A robotic mower charges through two metal contacts at the front of its plastic hull, and this part is one of them; 80,000 are needed a year. Take as datum the centre of a 4.3 mm hole in the hull's level underside, where an M4 screw also makes the connection inside. The hull's front face is 15.7 mm ahead of the datum at the underside and 16.4 mm ahead 40 mm higher up, with an edge radius of 4.5 mm between the two faces. Two ribs on the underside, 22.6 mm apart and 2 mm deep, flank the hole, and an O-ring in an 8 mm counterbore round it must be covered. The dock's sprung pad presses on the front with 5 N, 23 mm above the underside, and must still meet the contact when it is 8 mm off to either side. It carries 2.5 A at 42 V, in rain and wet grass.

The contact has to bring current from the front face round the hull's edge to a screw underneath, so it is a plain angle. I stamp it from 0.76 mm phosphor bronze, which conducts, springs and resists wet, and plate it with nickel.

It is 22 mm wide. That gives the pad 11 mm to each side and leaves 0.3 mm to the two ribs, which stop it turning as the screw is tightened. The upright leg reaches 40 mm above the underside, well past the pad. Its inner face stands 17.2 mm ahead of the hole, so it clears the leaning hull, and the inside bend of 3 mm clears the hull's rounder edge.

The pad's 5 N at 23 mm gives 115 N mm. On a section of 22 × 0.76² / 6 = 2.1 mm³ that is 54 MPa, low for this bronze. The lower leg ends 8 mm behind the hole's centre and so covers the O-ring.

The part in build123d (millimetres):

```python
"""Charging contact. An angle round the tub's front edge; its screw is the terminal."""

import math
from build123d import *

TUB_PLAN = [(-405, 120, 24), (-278, 197, 60), (148, 197, 30)]
FLOOR_Z = 92
CONTACT_AT, CONTACT_W, CONTACT_T, CONTACT_TOP, CONTACT_R = (-388, 20), 22, 0.76, 132, 3
CONTACT_REACH, CONTACT_TAIL = CONTACT_AT[0] - TUB_PLAN[0][0] + 0.2, 8  # from its screw to the tub's nose, and back


def outline(corners, inset=0, least=0.5):
    """The wire through corners (x, y, radius), drawn `inset` inside them; no radius shrinks below `least`."""
    points = [Vector(c[0], c[1]) for c in corners]
    hand = math.copysign(1, sum(a.cross(b).Z for a, b in zip(points, points[1:] + points[:1])))
    bends = []
    for k, (at, corner) in enumerate(zip(points, corners)):
        come, go = (at - points[k - 1]).normalized(), (points[(k + 1) % len(points)] - at).normalized()
        turn = math.atan2(come.cross(go).Z, come.dot(go))
        at += Vector(0, 0, hand).cross(come + go) * (inset / (1 + come.dot(go)))
        if corner[2]:
            radius = max(corner[2] - inset * hand * math.copysign(1, turn), least)
            leg, bulge = radius * abs(math.tan(turn / 2)), radius * (1 / math.cos(turn / 2) - 1)
            bends.append((at - come * leg, at + (go - come).normalized() * bulge, at + go * leg))
        else:
            bends.append((at,))
    edges = []
    for bend, following in zip(bends, bends[1:] + bends[:1]):
        if len(bend) > 1:
            edges.append(Edge.make_three_point_arc(*bend))
        edges.append(Edge.make_line(bend[-1], following[0]))
    return Wire(edges)


t, top = CONTACT_T, CONTACT_TOP - FLOOR_Z
with BuildPart() as contact:
    with BuildSketch(Plane.XZ):
        add(Face(outline([(CONTACT_TAIL, 0, 0), (CONTACT_TAIL, -t, 0), (-CONTACT_REACH - t, -t, CONTACT_R + t), (-CONTACT_REACH - t, top, 0), (-CONTACT_REACH, top, 0), (-CONTACT_REACH, 0, CONTACT_R)])))
    extrude(amount=CONTACT_W / 2, both=True)
    Cylinder(4.3 / 2, 4, mode=Mode.SUBTRACT)

result = contact.part
```
